Payloads of up to 5 kg plug into this part under a drone's chin.

Datum: the chin's underside on the socket's axis; x to the drone's left, y aft, z up; angles from x toward y.

- Payload plug: needs a 59 mm bore with its mouth at z -42 mm, and a key 8 mm wide and 7 mm deep at 0°. The key must guide it before the contacts touch.
- Its latches need openings 5 mm high, centred at z -26 mm: 30° wide at 37°, 143°, 217° and 323°, and 10° wide at 73°, 107°, 253° and 287°.
- Chin: 2 mm plastic with a 55.8 mm hole. It may carry no load.
- Four M3 hangers end at z 2 mm, at (±15, -18) and (±17, 17) mm.
- Contact block: 34 mm across, 10 high, M3 threads at (±11, 5) mm, leads upward.
- Load: 147 N downward on landing.
- 100 a year, outdoors.

It is a cup with a load path that avoids the plastic chin. A 55 mm spigot passes the chin's hole and meets the hangers, and the 63 mm body stays 0.5 mm below the chin. Tightening the four screws clamps metal only.

I turn it from 6061 aluminium with a 2 mm wall. The web and spigot together are 5 mm thick under the hangers. Even between the latch openings about 150 mm² of wall remains, so 147 N gives about 1 MPa.

The key runs down the whole bore to the mouth, so the plug is aligned before it reaches the contacts. The bore is milled round it with a long 6 mm end mill. Plain root radii would keep out a plug whose groove has square edges: at 4.2 mm they widen the key from 8 mm to about 19 mm at the bore. So the mill also cuts a relief into each corner at the root, and a groove with square edges goes in. The reliefs leave about 1 mm of wall there, and a neck 5.6 mm wide behind the key's 8 mm. The flat sides that guide the plug are then 0.85 mm high, and run the key's whole length. A notch in the rim shows where it is.

A T-slot cutter, 16 mm across and 5 mm thick, opens the latch slots from outside. A 12 mm hole in the web passes the leads, and the contact block's screws are sunk into the top face.

The part in CadQuery (millimetres):

```python
"""Gimbal socket."""

import math
import cadquery as cq

M3_CLEAR = 3.4
HULL_WALL = 2
GIMBAL_D = 63
GIMBAL_H = 42
GIMBAL_WALL = 2
GIMBAL_WEB = 3
GIMBAL_SPIGOT_D, GIMBAL_GAP = 55, 0.5  # the spigot passes the chin and meets the hangers, so that no plastic is clamped
GIMBAL_KEY, GIMBAL_KEY_R, GIMBAL_MARK = (8, 7), 3.1, (2, 1)  # rib down the bore, which lets the gimbal in one way only; the notch that marks it
GIMBAL_KEY_RELIEF = (26.8, 5.9)  # middle of the relief at each side of the key's root, which lets a groove with square edges pass
GIMBAL_SCREWS = [(-15, -18), (15, -18), (-17, 17), (17, 17)]  # M3; they fit one way only
CONTACT_SCREWS, CONTACT_HOLE = [(-11, 5), (11, 5)], 12  # off the middle, so that the block fits one way only
GIMBAL_SLOTS = [(a + turn, sweep) for turn in (0, 180) for a, sweep in ((37, 21), (73, 1), (107, 1), (143, 21))]  # for the gimbal's latches: middle and sweep, degrees
GIMBAL_SLOT_Z, GIMBAL_SLOT_H, GIMBAL_SLOT_R = -26, 5, 8
GIMBAL_SLOT_AT = GIMBAL_D / 2 - GIMBAL_WALL + GIMBAL_SLOT_R - 0.5


def polar(radius, angle):
    return radius * math.cos(math.radians(angle)), radius * math.sin(math.radians(angle))


def gimbal_slot(angle, sweep):
    """What a T-slot cutter sweeps as it breaks through the socket's wall."""
    inner, outer = GIMBAL_SLOT_AT - GIMBAL_SLOT_R, GIMBAL_SLOT_AT + GIMBAL_SLOT_R
    start, end = angle - sweep / 2, angle + sweep / 2
    return (
        cq.Workplane("XY", origin=(0, 0, GIMBAL_SLOT_Z - GIMBAL_SLOT_H / 2))
        .moveTo(*polar(outer, start))
        .threePointArc(polar(outer, angle), polar(outer, end))
        .tangentArcPoint(polar(inner, end), relative=False)
        .threePointArc(polar(inner, angle), polar(inner, start))
        .tangentArcPoint(polar(outer, start), relative=False)
        .close()
        .extrude(GIMBAL_SLOT_H)
    )


GIMBAL_BORE = GIMBAL_D - 2 * GIMBAL_WALL
GIMBAL_OUTSIDE = [(HULL_WALL, GIMBAL_SPIGOT_D - 1), (HULL_WALL - 0.5, GIMBAL_SPIGOT_D), (-GIMBAL_GAP, GIMBAL_SPIGOT_D), (-GIMBAL_GAP, GIMBAL_D - 1), (-GIMBAL_GAP - 0.5, GIMBAL_D), (0.5 - GIMBAL_H, GIMBAL_D), (-GIMBAL_H, GIMBAL_D - 1)]


def gimbal_bore():
    """The bore with its key, which runs down to the mouth, so that it guides the gimbal before the pins touch."""
    top = cq.Workplane("XY", origin=(0, 0, -GIMBAL_WEB))
    key = (
        top.center(GIMBAL_BORE / 2, 0)
        .rect(2 * GIMBAL_KEY[1], GIMBAL_KEY[0])
        .extrude(-GIMBAL_H)
        .edges("|Z")
        .fillet(1)
    )
    bore = top.circle(GIMBAL_BORE / 2).extrude(-GIMBAL_H).cut(key)
    return bore.edges("|Z").edges(">X").fillet(GIMBAL_KEY_R)


socket = (
    cq.Workplane("XZ")
    .polyline([(d / 2, z) for z, d in [*GIMBAL_OUTSIDE, (-GIMBAL_H, CONTACT_HOLE), (HULL_WALL, CONTACT_HOLE)]])
    .close()
    .revolve(360, (0, 0), (0, 1))
    .cut(gimbal_bore())
)
mouth = socket.faces("<Z").val().innerWires()[0]
socket = socket.newObject(mouth.Edges()).chamfer(0.5)

# after the chamfer, for which they leave too little rim
reliefs = (
    cq.Workplane("XY", origin=(0, 0, -GIMBAL_WEB))
    .pushPoints([(GIMBAL_KEY_RELIEF[0], side * GIMBAL_KEY_RELIEF[1]) for side in (-1, 1)])
    .circle(GIMBAL_KEY_R)
    .extrude(-GIMBAL_H)
)
mark = cq.Workplane("XY", origin=(GIMBAL_D / 2, 0, -GIMBAL_H)).box(GIMBAL_D / 2, GIMBAL_MARK[0], 2 * GIMBAL_MARK[1])
socket = socket.cut(reliefs).cut(mark)

for slot in GIMBAL_SLOTS:
    socket = socket.cut(gimbal_slot(*slot))

result = (
    socket.copyWorkplane(cq.Workplane("XY", origin=(0, 0, HULL_WALL)))
    .pushPoints(GIMBAL_SCREWS)
    .hole(M3_CLEAR, HULL_WALL + GIMBAL_WEB)
    .copyWorkplane(cq.Workplane("XY", origin=(0, 0, HULL_WALL)))
    .pushPoints(CONTACT_SCREWS)
    .cboreHole(M3_CLEAR, 6, HULL_WALL, HULL_WALL + GIMBAL_WEB)
)
```
